Two a year: one carrier for a rover's battery and electronics. x runs from the centreline, y from the front wall; room is x ±350, y 30 to 1,101, where the rear posts begin. Cross tubes at y 310, 560, 830 and 1,064 have M5 threads at x ±150, and at ±337 except at 560. Units (6 kg) take M4 pairs. Spaced in x: drives (108) at ±280 by 240, 420, 935; radio (108) 85,250; inertial unit (58) 0,340; contactor (84) -280,1040; fuse (88) -150,1040. Spaced in y: computer (168) 280,570; switch (168) 280,780; converter (148) -280,780. Boards on M3 posts: 110 × 180 plus a middle pair at -280,575; 110 × 80 at -70,250 and 230,1040. The 33 kg battery rests over the middle tubes between blocks at y 428 and 962 (M5 at x 0, ±70), under straps (M6 at ±152, y 595 and 795). Looms pass at x ±174, ±202 and y 382, 410.

Everything stands on one level, so a flat laser-cut plate does the job with no bends. I use 5052 sheet, 3.04 mm thick, 690 × 900 mm with 10 mm corners.

The battery's weight goes straight into the two tubes below it. The sheet itself mainly carries about 6 kg of units and the pull of the straps, over spans of 270 mm or less.

Nobody can hold a nut under the tray once it is in, so the unit holes are 5.4 mm and the strap holes 8.7 mm, for pressed-in M4 and M6 nuts. The board posts screw into M3 threads in the sheet. The blocks are screwed on from below through 5.5 mm holes, before the tray goes in.

Along the looms, pairs of 4 × 10 mm slots leave 6 mm bridges. A cable tie loops round each bridge, so these runs need no separate clips. Fourteen 6.6 mm holes give the M5 tube screws 1.6 mm of play for welded tubes.

The part in build123d (millimetres):

```python
"""Tray."""

import math
from build123d import *

SHEET = 3.04
TUBE = 25.4
CLEAR = {2.5: 2.9, 3: 3.4, 4: 4.5, 5: 5.5, 6: 6.6, 8: 9, 10: 11}
CLINCH = {4: (5.4, 7.9, 2), 6: (8.7, 11, 4)}  # hole, body and height of self-clinching nuts
TUB_LENGTH = 1130
REAR_INNER = TUB_LENGTH - SHEET
CROSS_Y, TRAY_SCREW_X = (SHEET + TUBE / 2, 310, 560, 830, 1064, REAR_INNER - TUBE / 2), (150, 337)
TRAY_HALF = 345
TRAY_Y = (195, 1095)
BATTERY_SIZE, BATTERY_Y, STRAP_Y, STRAP_SCREW_X = (270, 520, 215), 695, (595, 795), 152
CHOCK_SIZE = (200, 12.7, 25.4)
CHOCK_Y = [BATTERY_Y + s * (BATTERY_SIZE[1] + 1 + CHOCK_SIZE[1]) / 2 for s in (-1, 1)]
DRIVER_SIZE, DRIVER_AT = (120, 76, 30), [(280, 240), (280, 420), (280, 935)]
POWER_BOARD, POWER_BOARD_AT, JOINT_BOARD, JOINT_BOARD_AT = (120, 190), (-280, 575), (120, 90), [(-70, 250), (230, 1040)]
UNITS = {"Computer": ((120, 180, 55), (280, 570)), "Network switch": ((100, 180, 36), (280, 780)), "Converter": ((100, 160, 38), (-280, 780)),
         "Radio": ((120, 84, 30), (85, 250)), "Inertial unit": ((70, 44, 24), (0, 340)), "Contactor": ((96, 56, 62), (-280, 1040)),
         "Main fuse": ((100, 36, 26), (-150, 1040))}
UNIT_EAR = 12
CUT = Mode.SUBTRACT


def polar(radius, angle, centre=(0, 0)):
    return centre[0] + radius * math.cos(math.radians(angle)), centre[1] + radius * math.sin(math.radians(angle))


def corners(width, height, centre=(0, 0)):
    return [(centre[0] + a * width / 2, centre[1] + b * height / 2) for a, b in ((-1, -1), (1, -1), (1, 1), (-1, 1))]


def both(points):
    """The points and their mirror images across x = 0."""
    return [(side * p[0], *p[1:]) for side in (-1, 1) for p in points]


def turned(points, angle, centre=(0, 0)):
    return [polar(math.hypot(x, y), angle + math.degrees(math.atan2(y, x)), centre) for x, y in points]


def ears(size, centre=(0, 0)):
    """The two screw holes of an electronic unit, at the ends of its longer side."""
    return turned(both([((max(size[:2]) - UNIT_EAR) / 2, 0)]), 0 if size[0] > size[1] else 90, centre)


def board_holes(size, centre=(0, 0)):
    """One in each corner; a long board has two more at its middle."""
    return corners(size[0] - 10, size[1] - 10, centre) + turned(both([(size[0] / 2 - 5, 0)]), 0, centre) * (size[1] > 150)


CHOCK_SCREWS = [(x, 0) for x in (-70, 0, 70)]
TRAY_SCREWS = both([(TRAY_SCREW_X[0], y) for y in CROSS_Y[1:5]] + [(TRAY_SCREW_X[1], CROSS_Y[k]) for k in (1, 3, 4)])
UNIT_SCREWS = [p for size, spot in UNITS.values() for p in ears(size, spot)] + [p for spot in both(DRIVER_AT) for p in ears(DRIVER_SIZE, spot)]
POWER_X, DATA_X, POWER_Y, DATA_Y, TIE_Y = 174, 202, 410, 382, (470, 600, 720, 860, 975)
POWER_TIES = [(-POWER_X, y) for y in TIE_Y[::-1]] + [(-90, POWER_Y), (90, POWER_Y)] + [(POWER_X, y) for y in TIE_Y]
DATA_TIES = [(-DATA_X, y) for y in TIE_Y[::-1]] + [(-90, DATA_Y), (90, DATA_Y)] + [(DATA_X, y) for y in TIE_Y]


def outline(points, plane=Plane.XY):
    """A polygon; a third number on a point rounds that corner."""
    with BuildSketch(plane) as sketch:
        Polygon(*[p[:2] for p in points], align=None)
        for x, y, radius in (p for p in points if len(p) == 3):
            fillet(sketch.vertices().sort_by_distance((x, y, 0))[0], radius)
    return sketch.sketch


def prism(points, z0, z1, plane=Plane.XY, mode=Mode.ADD):
    extrude(outline(points, plane.offset(z0)), z1 - z0, dir=plane.z_dir, mode=mode)


def block(width, height, z0, z1, centre=(0, 0), radius=0, plane=Plane.XY, mode=Mode.ADD):
    prism([(*p, radius) if radius else p for p in corners(width, height, centre)], z0, z1, plane, mode)


def bosses(points, d, z0, z1, plane=Plane.XY, mode=Mode.ADD):
    with Locations(*[plane.location * Pos(x, y, (z0 + z1) / 2) for x, y in points]):
        Cylinder(d / 2, abs(z1 - z0), mode=mode)


def holes(points, d, z0, z1, plane=Plane.XY):
    bosses(points, d, z0, z1, plane, CUT)


boards = board_holes(POWER_BOARD, POWER_BOARD_AT) + [p for spot in JOINT_BOARD_AT for p in board_holes(JOINT_BOARD, spot)]
with BuildPart() as part:
    block(2 * TRAY_HALF, TRAY_Y[1] - TRAY_Y[0], 0, SHEET, (0, sum(TRAY_Y) / 2), 10)
    holes(TRAY_SCREWS, CLEAR[6], 0, SHEET)
    holes([p for y in CHOCK_Y for p in turned(CHOCK_SCREWS, 0, (0, y))], CLEAR[5], 0, SHEET)
    holes(UNIT_SCREWS, CLINCH[4][0], 0, SHEET)
    holes(boards, 3, 0, SHEET)
    holes(both([(STRAP_SCREW_X, y) for y in STRAP_Y]), CLINCH[6][0], 0, SHEET)
    with BuildSketch():  # two slots leave a bridge for each cable tie
        for x, y in POWER_TIES + DATA_TIES:
            with Locations(Location((x, y), 0 if y in TIE_Y else 90)), GridLocations(10, 0, 2, 1):
                SlotOverall(10, 4, rotation=90)
    extrude(amount=SHEET, mode=CUT)

result = part.part
```
